Four ultrasonic mist modules sit in the underside of a plastic housing, under a bath of disinfectant. This part holds them up against their gaskets and closes the opening they went in by. Measure from the housing's mid-length and its back face.

- Modules: 32 mm across, centres 22 and 66 mm each side of the middle, 24 mm from the back, their undersides flush with the housing's.
- Each needs about 100 N to seat its gasket, evenly.
- Opening: 168 x 35 mm, centred 24 mm from the back.
- Bosses for 3.5 mm tapping screws 44 mm each side, 24 mm from the back.
- A metal sheet stands against the back face, and a duct's seal begins 45 mm from it; touch neither.
- Disinfectant drips on it, and modules get changed in service.
- 100 a year.

Each screw sits midway between two modules, so one flat plate on two screws presses all four alike. What it needs is stiffness, since a plate that bows would leave the gaskets unevenly squeezed.

In 3 mm stainless steel, 100 N at 22 mm from a screw bends the plate by about 0.02 mm. The stress beside the screw hole is 100 × 22 / 57 mm³ = 39 MPa. Stainless 304 needs no coating against drips, as long as the disinfectant is free of chlorine, and the part is simply laser-cut and tumbled.

It measures 176 x 42 mm, which laps the opening by 4 mm at each end. Across, I shift it 1.5 mm toward the back, so it runs from 1.5 to 43.5 mm. That keeps it 1.5 mm off both the sheet and the duct's seal and still covers the opening. The holes are 4 mm, and the corners have a 5 mm radius.

CAD program (CadQuery, mm):

```python
"""Membrane clamp. Presses the four mist modules home and shuts their opening in the housing's underside."""

import cadquery as cq

SIDES = (1, -1)  # toward +x and -x, along the plate
MEMBRANE_V = 24
CLAMP_SCREW_X = 44
CLAMP = (176, 42, 3)


CLAMP_SCREWS = [(s * CLAMP_SCREW_X, MEMBRANE_V) for s in SIDES]

clamp = (
    cq.Workplane("XY")
    .center(0, MEMBRANE_V - 1.5)
    .rect(*CLAMP[:2])
    .extrude(CLAMP[2])
    .edges("|Z")
    .fillet(5)
    .faces(">Z")
    .workplane(origin=(0, 0, CLAMP[2]))
    .pushPoints(CLAMP_SCREWS)
    .hole(4)
)

result = clamp
```
